Power electronics that shed some 50 W or more must stay dry at 300 m, in sea water at 3.0 MPa, inside a tube that carries the heat outward; 40 are needed a year. Flanges with an 88.9 mm lip stand on the tube's ends, 250 mm apart, and enter it with spigots 76.9 mm in diameter and 24 mm long, whose two O-rings lie between 9.5 and 20.5 mm from the end and reach 78.2 mm across before they are squeezed. Each spigot has two M3 lock threads 4 mm from the tube's end, 20° either side of the bottom, and a chassis with soft thermal pads slides in and presses on the bore between the spigots.

Heat and sealing both depend on the bore, so it is machined to one diameter, 77 mm, right through. The pads then meet a true surface, and the seals need no separate bore.

With 88.9 mm outside, the wall is 5.95 mm. Pressure gives 3.0 × 44.45 / 5.95 = 22 MPa, far under the yield of 6061-T6, which also conducts heat well.

O-rings would be cut if they were dragged, squeezed, across the lock holes. The first 7 mm of each end is therefore opened to 78.4 mm, just over the free size of the rings, and tapers down by 9 mm, before the first ring's seat. The four 3.4 mm holes lie in this relief, outside the seals.

Thick-walled tube is turned and bored from both ends, drilled and hard anodised.

CAD program (CadQuery, mm):

```python
"""Power tube. It is drawn along z, with its ends at z = 0 and z = -250; the bottom of the tube as it lies in use faces -y."""

import math
import cadquery as cq

CLEAR = {2: 2.4, 2.5: 2.9, 3: 3.4, 4: 4.5, 5: 5.5, 6: 6.6, 8: 9}
SMALL = dict(od=88.9, id=77, seal=77, bore=58, length=250, bolt_r=40.5, bolts=4, face_r=33, tray_r=32.5, lock=6.4)  # bored right through for the thermal pads
LIP = 10
LOCK_Z = 4
LOCK_ANGLE = 20
RELIEF, RELIEF_L, SEAL_L = 0.7, 7, 25  # the O-rings pass the lock holes untouched
SIDES = (1, -1)


def bore(body, places, diameter, depth):
    for place in places:
        body = body.cut(cq.Workplane(place).circle(diameter / 2).extrude(-depth))
    return body


def lock_places(radius, z):
    """The seats of a flange's two lock screws."""
    angles = [math.radians(270 + s * LOCK_ANGLE) for s in SIDES]
    return [
        cq.Plane(origin=(radius * math.cos(a), radius * math.sin(a), z), xDir=(0, 0, 1), normal=(math.cos(a), math.sin(a), 0))
        for a in angles
    ]


def tube_mouth(size):
    """The bore at one end: (radius, depth)."""
    seal = size["seal"] / 2
    step = [(seal, SEAL_L), (size["id"] / 2, SEAL_L + 3)] if size["id"] < size["seal"] else []
    return [(seal + RELIEF, 0), (seal + RELIEF, RELIEF_L), (seal, RELIEF_L + 2), *step]


size = SMALL

outside, length, mouth = size["od"] / 2, size["length"], tube_mouth(size)
half = [(outside, 0), (outside, -length), *[(r, depth - length) for r, depth in mouth], *[(r, -depth) for r, depth in reversed(mouth)]]
part = cq.Workplane("XZ").polyline(half).close().revolve(360, (0, 0, 0), (0, 1, 0))
part = bore(part, lock_places(outside, -LOCK_Z) + lock_places(outside, LOCK_Z - length), CLEAR[3], LIP)

result = part
```
